A robot joint's electronics sit in an open-ended housing. This part closes it and is taken off for every repair. Datum: joint axis, z from the joint's output face.

- Housing: 116 mm outside. Its rim is cut at 21°, rising toward +y, and crosses the axis at z = 104.5. The mouth is about 109 mm wide, with 1.2° of draft.
- Four posts with M3 threads, tops at z = 126, stand 46.5 mm from the axis at 45° to x and y.
- Screws: button heads with a shoulder 4 mm in diameter and 2 mm long that seats on the post.
- Seal: a foam gasket, 2.5 mm wide, 113.8 mm across, 3 mm thick and squeezed to 2.
- Wires inside arch up to z = 131.
- People and tools knock against it; the posts must not have to bear a side blow.
- IP54. Annual quantity 9,000.

Knocks and 9,000 a year point to a tough moulded plastic: PC-ABS, with a 2 mm wall in crown and skirt. The crown crosses the axis at z = 136.5, which leaves about 2 mm over the wires where it slants lowest above them, and its edge is rounded by 8 mm.

The posts end below the crown, so each screw sits in a scoop that is open to the side and drafted to leave the mould along the axis. The scoop's floor is 2 mm thick, the same as the screw's shoulder. The shoulder takes the tightening force, and the plastic bears only the gasket's push. Inside, the scoops' roots have a radius of 0.8 mm, since sharp ones would crack first.

For side blows, six ribs inside the skirt reach 4 mm into the housing's mouth with 0.2 mm of play. The screws have 0.15 mm a side in their 4.3 mm holes, so a post gives only about 0.05 mm before the ribs rest on the casting if the blow points straight at a rib. The widest spaces between ribs are 90°; toward the middle of one the cap moves 0.2 / cos 45° = 0.28 mm, and a post gives about 0.13 mm. A rebate hides the gasket and leaves a 0.8 mm gap at the rim.

The model, in CadQuery:

```python
"""Large cap."""

import math
import cadquery as cq

DRAFT = math.tan(math.radians(1.2))
GASKET_T, GASKET_FREE = 2, 3  # squeezed, and as cut
GASKET_GAP, GASKET_SKIRT = 0.8, 0.9  # the cap hides the gasket but for this gap
CAP_WALL, CAP_LIP = 2, 3
CAP_TILT = 4  # the large crown slants
CAP_WELL_R = 3.4
CAP_ROOT_R = 0.8  # half the wall of the screws' wells, inside where they meet crown and skirt
CAP_HOLE = 4.3
LUG_W, LUG_DEPTH, LUG_REACH, LUG_PLAY = 1, 2, 4, 0.2  # ribs that guide the cap in the housing's mouth

# Skin
R = 58
RIM_Z, RIM_TILT = 104.5, 21
CAP_Z, CAP_LEAN, CAP_ROUND = 136.5, 2.4, 8
# Inside of the housing
ROOM_R, POCKET_Z, DECK = 53.5, 57.5, 81
POST_R = 46.5
POSTS = (45, 135, 225, 315)
LUGS = (20, 78, 102, 160, 250, 290)
# Cap on its standoffs
CAP_POST = 45
POST_TOP = DECK + CAP_POST


def polar(radius, angle):
    return radius * math.cos(math.radians(angle)), radius * math.sin(math.radians(angle))


def slanted(z, tilt, y=0):
    """A plane through the axis at z that rises toward the branch, with its origin at y."""
    return cq.Plane((0, y, z + y * math.tan(math.radians(tilt))), (1, 0, 0), (0, *polar(1, 90 + tilt)))


def rim(above=0):
    return slanted(RIM_Z + above / math.cos(math.radians(RIM_TILT)), RIM_TILT)


def room_radius(z):
    """Of the drafted wall behind the bulkhead."""
    return ROOM_R + (z - POCKET_Z) * DRAFT


def oval(plane, radius):
    """Where a slanted plane cuts an upright cylinder."""
    return cq.Workplane(plane).ellipse(radius, radius / plane.zDir.z).val()


def loft(*ovals):
    return cq.Workplane(obj=cq.Solid.makeLoft(list(ovals), True))


def cap_dome(inset):
    """The cap's skirt and rounded crown, inset under its outer face. The large skirt leans in most on its deep side."""
    foot, top = R - 0.8 - inset, CAP_Z - inset
    return (
        loft(oval(rim(GASKET_GAP), foot), oval(slanted(top, CAP_TILT, y=CAP_LEAN - 0.4), foot - CAP_LEAN))
        .faces(">Z").edges().fillet(CAP_ROUND - inset)
    )


def cap_wells(grow):
    """The scoops in which the cap's screws sit, open to the outside."""
    floor = POST_TOP + CAP_WALL - grow
    height = 16
    width = 2 * (CAP_WELL_R + 0.8 * grow)
    mouth = width + 2 * height * math.tan(math.radians(2))
    well = (
        cq.Workplane("XY", origin=(POST_R + 7, 0, floor))
        .slot2D(14 + width, width)
        .workplane(offset=height)
        .slot2D(14 + mouth, mouth)
        .loft(ruled=True)
    )
    return cq.Workplane(obj=cq.Compound.makeCompound(
        [well.rotate((0, 0, 0), (0, 0, 1), angle).val() for angle in POSTS]
    ))


def cap_outside():
    lip = loft(oval(rim(GASKET_GAP), R), oval(rim(GASKET_GAP + CAP_LIP), R - 0.06))
    return lip.union(cap_dome(0).cut(cap_wells(0)))


def cap_inside():
    """With rounded roots at the wells, and the rebate for the gasket."""
    dome, wells = cap_dome(CAP_WALL), cap_wells(CAP_WALL)
    shell, scoops = dome.shells().val(), wells.val()

    def is_root(edge):
        """Whether an edge lies both on the dome's skin and on a well."""
        middle = cq.Vertex.makeVertex(*edge.positionAt(0.5).toTuple())
        return middle.distance(shell) < 1e-3 and middle.distance(scoops) < 1e-3

    rebate = loft(oval(rim(GASKET_GAP), R - GASKET_SKIRT), oval(rim(GASKET_T), R - GASKET_SKIRT - 0.05))
    return dome.cut(wells).edges().filter(is_root).fillet(CAP_ROOT_R).union(rebate)


def cap_lugs():
    """Ribs inside the skirt. Their ends reach into the housing's mouth, centre the cap, and pass a side blow to the casting."""
    above = cq.Workplane(rim(GASKET_FREE)).rect(4 * R, 4 * R).extrude(CAP_Z)
    skirt, lugs = cap_dome(CAP_WALL / 2).intersect(above), []
    for angle in LUGS:
        edge = RIM_Z + polar(ROOM_R, angle)[1] * math.tan(math.radians(RIM_TILT))
        tip, top = edge - LUG_REACH, edge + GASKET_FREE + 2
        low, high = (room_radius(z) - LUG_PLAY for z in (tip, top))
        mouth = (
            cq.Workplane("XZ")
            .polyline([(0, tip), (low - 1, tip), (low + DRAFT, tip + 1), (high, top), (0, top)])
            .close()
            .revolve(360, (0, 0, 0), (0, 1, 0))
        )
        height = CAP_Z + 5 - tip
        spread = 2 * height * math.tan(math.radians(0.5))
        blade = (
            cq.Workplane("XY", origin=(ROOM_R + LUG_DEPTH, 0, tip - 1))
            .rect(4 * LUG_DEPTH, LUG_W)
            .workplane(offset=height)
            .rect(4 * LUG_DEPTH + spread, LUG_W + spread)
            .loft(ruled=True)
            .rotate((0, 0, 0), (0, 0, 1), angle)
        )
        lugs.append(blade.intersect(skirt).union(blade.intersect(mouth)))
    return lugs


cap = cap_outside().cut(cap_inside())
for lug in cap_lugs():
    cap = cap.union(lug)

holes = (
    cq.Workplane("XY", origin=(0, 0, POST_TOP))
    .pushPoints([polar(POST_R, angle) for angle in POSTS])
    .circle(CAP_HOLE / 2)
    .extrude(CAP_WALL)
)

result = cap.cut(holes)
```
